Test engineers will rearrange small instruments on this surface every week, so it has to accept new screws anywhere. It rides on a motion platform at up to 0.5 g and carries about 15 kg of gear. When parked, a 100 kg technician may kneel on it.

From the centre:
- It lies on a steel frame whose sides are 560 mm out and corners up to 838. The frame is open in the middle: a triangle 265 mm to its sides, 440 to its corners.
- M8 threads in the frame at (±125, 757), (0, 668) and (±137, −500), repeated every 120°. Nothing may stand above the surface there.
- First layout, 5 mm screws: a 370 mm square turned 30°; (210 ± 88, −410 ± 103); (308, 70) and (308, −20); (55, 440), (5, 560) and (90, 577).
- An antenna's cables may drop through the centre.

Dry hall, one per machine, 60 a year.

Plywood answers the weekly rearranging: a wood screw holds wherever it is driven, while metal would need a thread each time. It is routed from one sheet and painted. At 1634 by 1418 mm it needs a sheet 1500 mm wide or more; the common 1220 and 1250 mm ones are too narrow.

Kneeling over the frame's opening sets the thickness. A 1 kN load, 265 mm from one support and 440 from the other, bends the deck with 165 N m. At 25 mm thick, a 300 mm wide strip, less the 50 mm cable hole, sees about 6 MPa, which is modest for plywood.

The outline is a triangle with cut corners, 568 mm to its sides and 850 to its corners, so it just covers the frame's steel edge. Corners are rounded to 12 mm and the top edge is bevelled 2 mm.

Fifteen countersunk holes sink the M8 heads flush. The first layout gets thirteen 3.5 mm pilot holes, so the gear lands in place without measuring. There is a 50 mm cable hole in the centre and three 85 mm hand holes further out. The hand holes lie over the frame's steel, so they are grips for carrying the loose deck; no hand or cable passes them once it is screwed down.

The model, in build123d:

```python
"""Deck."""

import math
from build123d import *

CLEAR = {3: 3.4, 4: 4.5, 5: 5.5, 6: 6.6, 8: 9, 10: 11, 12: 14, 16: 18}
THIRDS = (0, 120, 240)
DECK_T, DECK, DECK_R, DECK_EDGE = 25, (568, 850), 12, 2
DECK_SCREWS = [(125, 757), (-125, 757), (0, 668), (137, -500), (-137, -500)]
HAND_HOLE_D, HAND_HOLE = 85, (60, 517)
CABLE_HOLE_D = 50  # under the antenna
SINK_M8 = 17.92
FIXTURE_TURN = 30
FIXTURE_SCREWS = 370
WOOD_PILOT = 3.5
IMU_AT = (210, -410)
IMU_SCREWS = (176, 206)
JUNCTION = (60, 110, 52)
JUNCTION_AT = (308, 25)
STAND_AT = (55, 505)
STAND_SCREWS = [(0, -65), (-50, 55), (35, 72)]
MIDDLE = [(0, 0)]


def turned(point, angle):
    return Vector(*point).rotate(Axis.Z, angle)


def thrice(points):
    return [tuple(turned(p, a))[:2] for a in THIRDS for p in points]


def corners(length, width):
    return [(i * length / 2, j * width / 2) for i, j in ((1, 1), (-1, 1), (-1, -1), (1, -1))]


def shifted(points, by):
    return [(x + by[0], y + by[1]) for x, y in points]


def clipped_triangle(side, corner, turn=0):
    """A triangle with flats at its corners, by the distances of both from the middle; a corner points to -y."""
    half = (side - corner / 2) / math.cos(math.radians(30))
    return thrice([tuple(turned((x, -corner), turn)) for x in (-half, half)])


WOOD_SCREWS = [tuple(turned(p, FIXTURE_TURN))[:2] for p in corners(FIXTURE_SCREWS, FIXTURE_SCREWS)]
JUNCTION_SCREWS = [(0, k * (JUNCTION[1] / 2 - 10)) for k in (-1, 1)]


def polygon(points, plane=Plane.XY, radius=0):
    with BuildSketch(plane) as sketch:
        area = sum(p[0] * q[1] - p[1] * q[0] for p, q in zip(points, [*points[1:], points[0]]))
        Polygon(*(points if area > 0 else points[::-1]), align=None)
        if radius:
            fillet(sketch.vertices(), radius)
    return sketch.sketch


def through(points, diameter):
    with Locations(*points):
        Hole(diameter / 2)


DECK_PILOTS = WOOD_SCREWS + shifted(corners(*IMU_SCREWS), IMU_AT) + shifted(JUNCTION_SCREWS, JUNCTION_AT) + shifted(STAND_SCREWS, STAND_AT)

with BuildPart() as deck:
    extrude(polygon(clipped_triangle(*DECK, 60), radius=DECK_R), DECK_T)
    through(thrice([HAND_HOLE]), HAND_HOLE_D)
    through(MIDDLE, CABLE_HOLE_D)
    chamfer(deck.edges().group_by(Axis.Z)[-1], DECK_EDGE)
    with Locations(*[(x, y, DECK_T) for x, y in thrice(DECK_SCREWS)]):
        CounterSinkHole(CLEAR[8] / 2, SINK_M8 / 2, counter_sink_angle=90)
    through(DECK_PILOTS, WOOD_PILOT)

result = deck.part
```
